Please design the removable back of an incubator's machinery space. Warm air leaves through it. Positions are x from the middle and z from the floor; depths are from the cover's inner face.

- **Seat:** the side panels' rear flanges, x = ±310 to ±330, with pilot holes for ST4.2 screws at x = ±318, z = 120, 470, 820 and 1170.
- **Height:** from z = 83 up to a fixed rear wall that starts at z = 1193. Lap that wall by at least 15 mm.
- **Condenser air:** a fan with a 116 mm bore blows backward through the bay, which reaches up to z = 363.
- **Circulation motor:** 30 W, centred on x = 0, z = 960, ending 65 mm in front of the cover. Its heat must get out.
- **Drain pan:** 520 mm wide and 19 mm high, standing at z = 83. It slides out through the closed cover.
- **Safety:** the 12 mm test finger must not enter the vents, nor a hand the pan's opening. The cover must be earthed.

1000 a year.

Both long edges rest on flanges and take eight screws, so the cover can stay flat: 660 × 1132 mm of 1 mm DC01 without a bend. It ends at z = 1215 and laps the wall above by 22 mm.

All vents are slots of 25 × 10 mm, too low for the 12 mm test finger. A turret punch makes them with one tool. The lower field has 160 slots, which open 160 × 250 = 40,000 mm². The fan's bore is π × 58² = 10,600 mm², so the outlet hardly throttles it. A small field of 32 slots sits behind the circulation motor.

A notch at the bottom edge lets the pan out. It is 524 mm wide and 20 mm high, which leaves 2 mm at each side and 1 mm above. A hand doesn't fit through, even with the pan removed.

The sheet is powder coated but left bare under the screw heads, so that the screws earth it. Their holes are 5.5 mm wide. Holes of 4.5 mm would leave an ST4.2 screw 0.15 mm each way, while the two rows of pilot holes, 636 mm apart on a welded shell, can easily be 1 mm out. 5.5 mm gives 0.65 mm each way, so 1.3 mm between the rows, and still leaves the 8 mm screw heads a seat.

The model, in CadQuery:

```python
"""Back cover."""

import cadquery as cq

W = 660
T = 1
OUT = W / 2
BASE_Z = 83
SCREW_X = OUT - 12
CLEAR = 5.5  # wide for ST4.2 screws, as the welded shell's pilot holes can be 1 mm out
SLOT = (25, 10)
SLOT_PITCH = (30, 15)
COVER_TOP = 1215
COVER_SCREWS = [(x, z) for x in (-SCREW_X, SCREW_X) for z in (120, 470, 820, 1170)]
FAN_Z = 960
PAN = (520, 95, 19)


def bricks(x, z, columns, rows):
    """The middles of a field of slots, each second row set off by half a pitch and one slot shorter."""
    return [(x + (i - (columns - row % 2 - 1) / 2) * SLOT_PITCH[0], z + (row - (rows - 1) / 2) * SLOT_PITCH[1])
            for row in range(rows) for i in range(columns - row % 2)]


result = (
    cq.Workplane("XZ")
    .moveTo(0, (BASE_Z + COVER_TOP) / 2)
    .rect(W, COVER_TOP - BASE_Z)
    .extrude(-T)
    .pushPoints(bricks(0, 235, 15, 11) + bricks(0, FAN_Z, 5, 7))
    .rect(*SLOT)
    .cutBlind(-T)
    .pushPoints([(0, BASE_Z)])
    .rect(PAN[0] + 4, 2 * PAN[2] + 2)  # too low for a hand
    .cutBlind(-T)
    .pushPoints(COVER_SCREWS)
    .circle(CLEAR / 2)
    .cutBlind(-T)
)
```
